A small flap on a laboratory instrument is pushed open by a drawer and has to shut by itself when the drawer goes back. This part shuts it.
- The flap turns on a 2 mm pin, through 94° from upright to lying outwards. Lying open, its weight holds it down with 5 N mm.
- Room along the pin: 13.4 mm, between a fixed lug and the flap's hinge barrel.
- When shut, the flap's outer face lies 1.9 mm behind the pin's axis and reaches 52 mm up.
- A fixed sill has its face in the same plane, from 2.7 to 5.3 mm below the axis.
- A user also opens the flap with a thumbnail at its top edge, so the force there should stay well under 1 N.
- Wiped with 70% ethanol now and then.
- 1,000 instruments a year, one in each.

The pin is already there, so a torsion spring round it needs no further mounting. I wind it from 0.6 mm stainless spring wire, which ethanol and damp don't rust.

The coil has a mean diameter of 3.2 mm and, with the flap shut, 16 turns. Its rate is 190,000 x 0.6⁴ / (64 x 3.2 x 16) = 7.5 N mm per radian. Opening by 94° adds 7.5 x 1.64 = 12.3 N mm, more than twice the 5 N mm of the flap's weight, so it shuts from fully open.

The inside is 2.6 mm wide. Fitting and opening wind the coil tighter, but only by about 0.08 mm in all, so it stays free of the pin. A pitch of 0.7 mm keeps the turns apart, and the 11.7 mm length fits the room.

With the flap shut, the legs lie in the plane of flap and sill: 9 mm up the flap, and 5 mm down, within the sill.

A spring wound to that shape has no torque left there, and a leg only 10° out could leave the flap ajar. So I wind the flap's leg 45° further in, behind the flap's plane, and the program draws the spring free like this. When it is fitted, the leg is brought forward onto the flap's outer face. That presses the shut flap home with 7.5 x 0.79 = 5.9 N mm.

Fully open, the spring gives 5.9 + 12.3 = 18.2 N mm. At the top edge, 52 mm up, that is only about 0.35 N for the thumb. The stress is 32 x 18.2 / (π x 0.6³) = 860 MPa, which hard spring wire bears easily.

CAD program (FreeCAD, mm):

```python
"""Door spring, drawn free, before it is fitted.

The pin's axis is z, from the fixed lug towards the flap's barrel; +y is up and +x points in, towards the flap's face.
"""

import FreeCAD as App
import Part
from FreeCAD import Vector

BACK = Vector(0, 1, 0)
FRONT = Vector(0, -1, 0)
coil_d, coil_wire, coil_turns, coil_pitch = 3.2, 0.6, 16, 0.7  # turns with the flap shut
preload = 45  # degrees by which the free door leg stands further in, to press the shut flap home

door_spring_legs = 5, 9  # on the sill and on the door

coil_height = (coil_turns - preload / 360) * coil_pitch
inward = App.Rotation(Vector(0, 0, 1), -preload)
start = Vector(coil_d / 2, 0, 0)
end = inward.multVec(Vector(coil_d / 2, 0, coil_height))

coil = Part.makeHelix(coil_pitch, coil_height, coil_d / 2)
profile = Part.Wire(Part.makeCircle(coil_wire / 2, start, BACK))
spring = Part.Wire(coil.Edges).makePipeShell([profile], True, True)

sill_leg = Part.makeCylinder(coil_wire / 2, door_spring_legs[0], start, FRONT)
door_leg = Part.makeCylinder(coil_wire / 2, door_spring_legs[1], end, inward.multVec(BACK))

result = spring.fuse([sill_leg, door_leg])
Part.show(result)
```
